Each pole of a 400 V motor breaker opens at both ends of a moving bridge. The two arcs must travel outwards into two chutes. This part guides their lower ends and carries the current from one chute to the other. Sizes are from the chamber's middle and floor.

- The open bridge has its underside 5.2 mm up and ends 17.2 mm out. The part may not touch it.
- The bridge's spring, 5.5 mm across, rises from the floor in the middle.
- The upper arc rail is 11 mm above the floor.
- Each chute lies in a pocket 11.7 mm wide, from 20.1 to 34.3 mm out. Its lowest plate is 1.4 mm up.
- Two cheeks per chute, 11.4 mm over their outer faces and 1 mm thick, stand on the part and hold it down.
- Ribs between the pockets leave 9.2 mm of width.
- It meets short arcs of a 50 kA fault.
- 1,500,000 a year, three per breaker.

One strip has to run from chute to chute, because the current between the two arcs passes through it once they have left the bridge. I stamp it from 0.6 mm mild steel, which melts some 400 K higher than copper and costs less. Nickel plating keeps off rust.

The middle is raised until its top is 4.7 mm above the floor, 0.5 mm under the open bridge, so an arc has only a short step down to it. From 15 mm out it slopes at 45 degrees to the floor. The space below the upper rail grows from 6.3 to 10.4 mm on the way, which stretches the arc.

The middle is 8.6 mm wide to pass the ribs. The feet widen to 11.4 mm over a length of 14 mm. They fill their pockets to 0.1 mm at each end, so the ribs locate the strip lengthwise, and the cheeks stand on their side edges. A 6 mm hole lets the spring through with 0.25 mm all round.

CAD program (build123d, mm):

```python
"""Arc runner. y runs from chute to chute; the chamber's floor is at z = 6.2, not at 0."""

from build123d import *

pitch = 13.5
floor_z = 6.2
contact_z = 17.2
chute_y = (20.2, 34.2)
chute_w = 11.4
runner_t, runner_z, runner_y, runner_hole = 0.6, 10.3, 15, 6
ADD, CUT, KEEP = Mode.ADD, Mode.SUBTRACT, Mode.INTERSECT
TOP = Plane.XY
SIDE = Plane.YZ
HERE = ((0, 0),)


def span(size, middle=0):
    return middle - size / 2, middle + size / 2


def mirrored(half):
    return half + [(-u, v) for u, v in reversed(half) if u]


def rise(sketch, w, mode=ADD, taper=0, on=TOP):
    """Extrudes a sketch from w[0] to w[1] along the plane's normal; it narrows by taper on the way."""
    solid = extrude(sketch, abs(w[1] - w[0]), dir=(0, 0, 1), taper=taper, mode=Mode.PRIVATE)
    add(on.offset(w[0]) * (solid if w[1] > w[0] else solid.mirror(TOP)), mode=mode)


def post(d, w, mode=ADD, taper=0, on=TOP, at=HERE):
    with BuildSketch() as sketch:
        with Locations(*at):
            Circle(d / 2)
    rise(sketch.sketch, w, mode, taper, on)


def prism(points, w, mode=ADD, on=TOP, at=HERE, r=0, taper=0):
    with BuildSketch() as sketch:
        with Locations(*at):
            Polygon(*points, align=None)
        if r:
            fillet(sketch.vertices(), r)
    rise(sketch.sketch, w, mode, taper, on)


def bent(path, t, w, on):
    """Strip of thickness t along the middle line path, with an inner bend radius of t."""
    with BuildSketch() as sketch:
        with BuildLine():
            FilletPolyline(*path, radius=1.5 * t)
        trace(line_width=t)
    rise(sketch.sketch, w, ADD, 0, on)


runner_foot = runner_y + runner_z - floor_z
runner_path = mirrored([(-chute_y[1], floor_z + runner_t / 2), (-runner_foot, floor_z + runner_t / 2), (-runner_y, runner_z + runner_t / 2)])
runner_half = [(4.3, chute_y[0]), (chute_w / 2, chute_y[0]), (chute_w / 2, chute_y[1])]

with BuildPart() as runner:
    bent(runner_path, runner_t, span(pitch), SIDE)
    prism(mirrored([(x, -y) for x, y in reversed(runner_half)] + runner_half), (floor_z, contact_z), KEEP)
    post(runner_hole, (floor_z, contact_z), CUT)

result = runner.part
```
